- A technician turns this part by hand, often in gloves, to clamp a rotor in a centrifuge: 6.4 turns, up to 4 N m at the end.
- Datum: the part's lower face, on the shaft's axis.
- Shaft: 10 mm, stainless, ending 19 mm above the datum, with a 3 mm cross hole 6 mm above the datum. A grooved pin of 3 × 40 mm is in stock.
- The rotor's top lies 11 mm below the datum when clamped.
- The centrifuge's lid leaves 57 mm above the datum.
- It spins at 24,000 rpm, so it must be round and light.
- Mild detergent, 70% ethanol, autoclave at 121 °C.
- Needed: 150 a year.

At 4 N m a rim of 58 mm asks for 4 / 0.058 = 69 N on each side, which a hand can give. The knob is turned from 6061-T6 bar, which keeps it light and true at speed, and then anodised.

The rim is 10.5 mm high. Below it the hub narrows to 44.6 mm with a 4 mm cove, so fingertips reach under the rim. Fifty-four flutes, each cut by a 3.175 mm cutter about 0.6 mm deep, give grip in gloves without deep notches.

The bore is 10.02 mm wide and stops at 19 mm, so the top stays closed. The 40 mm pin passes through hub and shaft, and its ends lie 2.3 mm below the surface. At 4 N m each shear plane of the pin carries 400 N, or 57 MPa. The top has a shallow dish, 40 mm across and 0.4 mm deep.

CAD program (build123d, mm):

```python
"""Knob."""

from build123d import *

KNOB_R = 29
KNOB_H = 26.5
KNOB_RIM = 10.5
KNOB_ROUND = 0.8
KNOB_HUB_R, KNOB_COVE, KNOB_DOME, KNOB_DISH_R, KNOB_DISH = 22.3, 4, 1.2, 20, 0.4
RIBS, FLUTE_D, FLUTE_R = 54, 3.175, 30
KNOB_BORE, KNOB_BORE_L = 10.02, 19
KNOB_PIN_D = 3
KNOB_PIN_Z = 6
KNOB_EDGE = KNOB_H - KNOB_DOME
UP = (Align.CENTER, Align.CENTER, Align.MIN)


def outline(*corners):
    """A closed face through corners (x, y) or (x, y, radius)."""
    with BuildSketch() as sketch:
        Polygon(*[c[:2] for c in corners], align=None)
        for x, y, radius in (c for c in corners if len(c) == 3):
            fillet(sketch.vertices().sort_by_distance((x, y))[0], radius)
    return sketch.sketch


def knob_section():
    under = KNOB_EDGE - KNOB_RIM
    return outline(
        (0, KNOB_BORE_L), (KNOB_BORE / 2, KNOB_BORE_L), (KNOB_BORE / 2, 0), (KNOB_HUB_R, 0, KNOB_ROUND), (KNOB_HUB_R, under - 2, KNOB_COVE),
        (KNOB_R, under, KNOB_ROUND), (KNOB_R, KNOB_EDGE, KNOB_ROUND), (KNOB_DISH_R + 1, KNOB_H), (0, KNOB_H))


with BuildPart() as knob:
    with BuildSketch(Plane.XZ):
        add(knob_section())
    revolve(axis=Axis.Z)
    with Locations((0, 0, KNOB_H)):
        Hole(KNOB_DISH_R, KNOB_DISH)
    with Locations(Plane.YZ.location * Pos(0, KNOB_PIN_Z)):
        Hole(KNOB_PIN_D / 2)
    with PolarLocations(FLUTE_R, RIBS):
        Cylinder(FLUTE_D / 2, KNOB_H, align=UP, mode=Mode.SUBTRACT)

result = knob.part
```
